Two of these lugs form the fixed fork of a hydraulic cylinder that locks a vehicle's caster beam during load transfer. Each lug stands on the chassis floor and fills the 75 mm between an 8 mm steel web and an 8 mm steel rib, both upright.

Take the web's face and the floor as datums. The cylinder's 18 mm pin lies 47 mm from the web and 33 mm above the floor, square to the lug. The two lugs stand 55 mm apart, face to face, with the cylinder's end between them.

The cylinder pushes or pulls vertically with up to 10 kN, shared by the pair. The vehicle works indoors. The yearly need is 120.

Each lug takes 5 kN, up or down, and leads it into the web and the rib. It is a laser-cut plate of S235, 75 x 55 x 10 mm, which welds to both neighbours along its ends.

The pin bears on 18 x 10 mm, so the pressure is 28 MPa. With the pin 33 mm up, a height of 55 mm leaves 13 mm of steel above the hole. Two shear planes of 13 x 10 mm there see 19 MPa. Bending between web and rib, 88 N m at the hole, adds about 20 MPa.

The hole sits 9.5 mm off the middle, towards the rib, so the lug has a right way round. The laser cuts the hole to 16 mm. It is bored to 17.7 mm and reamed to 18 mm, as the model shows it, in one setting through both lugs once they are welded to the rib, because welding would pull two finished holes out of line. Corners are rounded to 3 mm.

The model, in CadQuery:

```python
"""Beam lug."""

import cadquery as cq

CLEARANCE, FLOOR_T = 30, 3
PAN = CLEARANCE + FLOOR_T
WEB_X = 237
CHEEK_T = 10
LOCK_LOW = 66
LOCK_PIN = 18
LOCK_LUG = (56, 55)
BEAM_LOCK_X = -190

BEAM_RIB_X = BEAM_LOCK_X + LOCK_LUG[0] / 2
BEAM_LUG_X = (BEAM_RIB_X - WEB_X) / 2


def make_beam_lug():
    """Two of them carry the beam's lock, between the web and a rib.

    The origin is the middle of one face: the web is at x = -37.5, the rib at x = 37.5 and the floor at y = -27.5.
    """
    return (
        cq.Workplane("XY")
        .box(WEB_X + BEAM_RIB_X, LOCK_LUG[1], CHEEK_T, centered=(True, True, False))
        .edges("|Z")
        .fillet(3)
        .faces(">Z")
        .workplane(origin=(0, 0, 0))
        .pushPoints([(BEAM_LOCK_X - BEAM_LUG_X, LOCK_LOW - PAN - LOCK_LUG[1] / 2)])
        .hole(LOCK_PIN)
    )


result = make_beam_lug()
```
